- Worktop of a spin coater's fume chamber, wiped daily with solvent. It bears the spin unit, estimated at 12 kg, and 300 N (31 kg) beside it.
- Datum: x from the cabinet's middle, y from its front face.
- Wall insides: x ±592, y 8 and 792, front corners R12. Mortises 104 x 10.4 x 3 mm: back x ±340, sides y 200 and 620. The front opening's lower edge is level with the worktop.
- The spin unit drops in at (0, 385). Its bowl has a radius of 160 mm; its arm drive needs about 25 mm round (-108, 523), (-108, 498) and (-39, 523). The motor plate under the drive has a straight rear edge at y 547.9, which runs on to x -21. A drain fitting needs 8 mm round (-153, 354). A 345 mm square flange covers the hole, on foam that starts 166.5 mm from the centre lines, with M6 screws at ±155 mm.
- Ribs below, 15 mm thick: y 185 and 585, tongues at x ±340; x ±200, tongues at y 385.
- Outside the chamber's liners (x ±500): 32 mm grommets at (570, 130), (570, 270), (-555, 130); a 50 mm pipe at (-556, 680).
- 30 a year.

Ribs carry the load, so the worktop itself can be plain 10 mm polypropylene sheet. PP stands the daily solvent and welds to walls, ribs and pipe.

The hole follows what has to pass: a circle of 165 mm radius leaves 5 mm round the bowl, and lobes of 28 mm radius follow the arm drive. The drain fitting passes with about 1 mm. The motor plate has no gap where circle and rear lobe meet, at (-26, 547.9): the unit is lowered 2 mm forward of its place until that plate is through, and then centred. At the back the hole reaches 165.9 mm from the centre line. The foam starts at 166.5 mm, so it lies on solid sheet all round.

Within the liners there is no other opening except the four 6.6 mm screw holes, and the flange covers those too. The grommets and the pipe pass outside the liners, away from spills on the worktop.

Tongues locate the back and side edges. The front edge has none: a 10.4 mm mortise for a 10 mm sheet that is level with the opening would break out through the opening's edge.

The sheet is routed face down, because the 3 mm mortises for the ribs are in its underside.

The model, in build123d:

```python
"""Deck."""

from math import cos, radians, sin
from build123d import *

CLEAR = {3: 3.4, 4: 4.5, 5: 5.5, 6: 6.6, 12: 13, 3.5: 4, 4.2: 4.6, 4.8: 5.5}  # clearance holes by screw size
WIDTH = 1200
DEPTH = 800
WALL = 8
PLATE = 10
RIB = 15
CORNER_R = 20
ROUTED_R = 3  # inside corners of routed openings
INNER_X = WIDTH / 2 - WALL
BACK_Y = DEPTH - WALL
TONGUE_L, TONGUE_H, TONGUE_RAMP, OUTLINE_R = 80, 3, 5, 6  # tongues locate the panels in routed mortises for welding
MORTISE_L, MORTISE_PLAY = 104, 0.4
SHELF_TONGUES = (-340, 340)
SIDE_TONGUES = (200, 620)  # y
DECK_RIB_OFF = 200
WAY_X = 555
WAY_Y = 130
LAMP_WAY_Y = 270
LOOM_X = 570
GROMMET_D = 32
DECK_GROMMETS = {"right post": (LOOM_X, WAY_Y), "lamp post": (LOOM_X, LAMP_WAY_Y), "left post": (-WAY_X, WAY_Y)}


def polar(r, angle, centre=(0, 0)):
    return (centre[0] + r * cos(radians(angle)), centre[1] + r * sin(radians(angle)))


def corners_of(w, h, centre=(0, 0)):
    return [(centre[0] + i * w / 2, centre[1] + j * h / 2) for i in (-1, 1) for j in (-1, 1)]


SPIN_Y = 385
FLANGE_SCREWS = corners_of(310, 310)  # thumb screws from under the deck
DECK_HOLE_R, DECK_LOBE_R = 165, 28  # the whole unit drops through
ARM_REACH, ARM_BEARING = 175, 128  # the post's distance and bearing from the spindle
ARM_AT = polar(ARM_REACH, ARM_BEARING)
BELT_CENTRES = 68.8
HOME_LOBE = 25
RISER_AT = (-556, 680)
RISER_D = 50
ON_BASE = (Align.CENTER, Align.CENTER, Align.MIN)


def holes(points, d, z0, z1):
    with Locations(*[(x, y, z0) for x, y in points]):
        Cylinder(d / 2, z1 - z0, align=ON_BASE, mode=Mode.SUBTRACT)


def pad(w, h, z0, z1, points=((0, 0),), r=0, mode=Mode.ADD):
    with BuildSketch(Plane.XY.offset(z0)) as outline:
        with Locations(*points):
            RectangleRounded(w, h, r) if r else Rectangle(w, h)
    extrude(outline.sketch, z1 - z0, mode=mode)


def pocket(w, h, z0, z1, points=((0, 0),), r=ROUTED_R):
    pad(w, h, z0, z1, points, r, Mode.SUBTRACT)


def tongues(t, angle, points):
    """On a panel's edge; they point along y, turned by the angle."""
    tip, root, base = TONGUE_L / 2, TONGUE_L / 2 + TONGUE_RAMP, MORTISE_L / 2
    with BuildSketch() as tongue:
        Polygon(*[(s * x, y) for s in (1, -1) for x, y in ((base, -TONGUE_H), (base, 0), (root, 0), (tip, TONGUE_H))[::s]], align=None)
        fillet(tongue.vertices().group_by(Axis.Y)[1].sort_by(Axis.X)[1:3], OUTLINE_R)
    with BuildSketch() as outline:
        with Locations(*points):
            add(tongue.sketch, angle)
    extrude(outline.sketch, t)


def side_tongues(t, row, sides=(-1, 1)):
    """Into the cabinet's left (-1) and right side."""
    for s in sides:
        tongues(t, -90 * s, [(s * INNER_X, v) for v in row])


def mortises(t, z0, points, upright=False):
    """For the tongues of a panel so thick."""
    pocket(*(MORTISE_L, t + MORTISE_PLAY)[::-1 if upright else 1], z0, z0 + TONGUE_H, points)


def inside_plan(rear):
    """The shell's inside in plan, from the front wall to y = rear."""
    with BuildSketch() as plan:
        with Locations((0, WALL)):
            Rectangle(2 * INNER_X, rear - WALL, align=(Align.CENTER, Align.MIN))
        fillet(plan.vertices().group_by(Axis.Y)[0], CORNER_R - WALL)
    return plan.sketch


def unit_opening(y=0):
    """The hole that bowl, motor plate and arm drive pass through."""
    with BuildSketch() as opening:
        with Locations((0, y)):
            Circle(DECK_HOLE_R)
        with Locations((ARM_AT[0] + BELT_CENTRES / 2, y + ARM_AT[1])):
            SlotCenterToCenter(BELT_CENTRES, 2 * DECK_LOBE_R)
        with Locations((ARM_AT[0], y + ARM_AT[1] - HOME_LOBE / 2)):
            SlotCenterToCenter(HOME_LOBE, 2 * DECK_LOBE_R, rotation=90)
    return opening.sketch


with BuildPart() as p:
    extrude(inside_plan(BACK_Y), PLATE)
    extrude(unit_opening(SPIN_Y), PLATE, mode=Mode.SUBTRACT)
    holes([(x, SPIN_Y + y) for x, y in FLANGE_SCREWS], CLEAR[6], 0, PLATE)
    holes(DECK_GROMMETS.values(), GROMMET_D, 0, PLATE)
    holes([RISER_AT], RISER_D + 0.4, 0, PLATE)
    tongues(PLATE, 0, [(x, BACK_Y) for x in SHELF_TONGUES])
    side_tongues(PLATE, SIDE_TONGUES)
    mortises(RIB, 0, [(x, SPIN_Y + s * DECK_RIB_OFF) for s in (-1, 1) for x in SHELF_TONGUES])
    mortises(RIB, 0, [(s * DECK_RIB_OFF, SPIN_Y) for s in (-1, 1)], upright=True)

result = p.part
```
